- Seats two small diaphragm pumps and their control board on a drone's deck.
- Datum: middle of the deck's four 3.4 mm holes' pattern in x, deck's top face; y rearward. Holes at x = ±38.5, y = -17.5 and 17, for M3 button-head screws, heads 5.7 mm across and 1.65 high.
- Pumps: 27 mm across, 54 long, 56 g each, axes along y at x = ±32.5, z = 18, front faces at y = -25.5. A nozzle points up from each at y = -6.5.
- Clamp arches, 40 mm wide and 8.5 long, press each pump down at y = -17.5 and 17, with 2.2 mm screws 16.5 mm to either side of its axis.
- Board: 21 x 46 mm, holes at (-7, -19.5) and (7, 4), open to the rear for leads.
- One pump carries a light boom, about 0.05 N·m at its face.
- Splashes, vibration. 2 a year.

One printed ASA block, 105 x 51 x 18 mm, keeps both pumps and the board in place. Its top lies level with the pumps' axes, so every cradle is a half round that opens upwards.

The pumps are only pressed where the arches sit. Between them I hollow the cradles from below over 25 mm, which leaves two seats, each 13 mm long, under each pump. The hollow's 45 degree upper corners need no supports.

Deck screws go in from above, inside the cradles, on a 2 mm floor. Their heads end more than 1 mm below the pumps, so they must be fitted first.

The arch screws cut their thread in 1.7 mm pilots, 9 mm deep.

Between the cradles a tray, 22 mm wide inside, gives the board 0.5 mm on each side. Two bosses lift it 8.4 mm off the deck. The tray has a front wall and no rear one.

The model, in CadQuery:

```python
"""Pump holder."""

import cadquery as cq

UP = (True, True, False)
SIDES = (1, -1)
M3_CLEAR = 3.4
M3_HEAD_ROOM = 6.2
ST22_PILOT = 1.7
PILOT_DEPTH, BOSS_D = 9, 5.6  # for screws that cut their thread in a printed piece
PUMP_D = 27
PUMP_AXIS = 18
PUMP_PITCH = 65
HOLDER_L, CRADLE_W = 51, 40
TRAY_H, TRAY_WALL, TRAY_FLOOR = 12.6, 1.5, 2
BRIDGE_HOLES = 33
BRIDGE_YS = (-17.5, 17)
HOLDER_SCREW_X, HOLDER_FLOOR, HOLDER_WALL, HOLDER_HOLLOW = 38.5, 2, 2, 25
SAMPLER_H = 8.4
SAMPLER_HOLES = [(-7, -19.5), (7, 4)]

tray = PUMP_PITCH - CRADLE_W
top = cq.Workplane("XY", origin=(0, 0, PUMP_AXIS))

pumps = (
    cq.Workplane("XZ")
    .pushPoints([(s * PUMP_PITCH / 2, PUMP_AXIS) for s in SIDES])
    .circle(PUMP_D / 2)
    .extrude(HOLDER_L / 2, both=True)
)
hollows = (
    cq.Workplane("XY")
    .rarray(PUMP_PITCH, 1, 2, 1)
    .box(CRADLE_W - 2 * HOLDER_WALL, HOLDER_HOLLOW, PUMP_AXIS - HOLDER_WALL, centered=UP)
    .edges("|Y and >Z")
    .chamfer((CRADLE_W - PUMP_D) / 2)
)

holder = (
    cq.Workplane("XY")
    .rarray(PUMP_PITCH, 1, 2, 1)
    .box(CRADLE_W, HOLDER_L, PUMP_AXIS, centered=UP)
    .union(cq.Workplane("XY").box(tray, HOLDER_L, TRAY_H, centered=UP))
    .cut(
        cq.Workplane("XY", origin=(0, TRAY_WALL, TRAY_FLOOR))
        .box(tray - 2 * TRAY_WALL, HOLDER_L, TRAY_H, centered=UP)
    )
    .union(cq.Workplane("XY").pushPoints(SAMPLER_HOLES).circle(BOSS_D / 2).extrude(SAMPLER_H))
    .copyWorkplane(cq.Workplane("XY", origin=(0, 0, SAMPLER_H)))
    .pushPoints(SAMPLER_HOLES)
    .hole(ST22_PILOT, SAMPLER_H - TRAY_FLOOR)
    .cut(pumps)
    .copyWorkplane(top)
    .pushPoints(
        [
            (p * PUMP_PITCH / 2 + s * BRIDGE_HOLES / 2, y)
            for p in SIDES
            for s in SIDES
            for y in BRIDGE_YS
        ]
    )
    .hole(ST22_PILOT, PILOT_DEPTH)
    .cut(hollows)
    .copyWorkplane(top)
    .pushPoints([(s * HOLDER_SCREW_X, y) for s in SIDES for y in BRIDGE_YS])
    .cboreHole(M3_CLEAR, M3_HEAD_ROOM, PUMP_AXIS - HOLDER_FLOOR)
)

result = holder
```
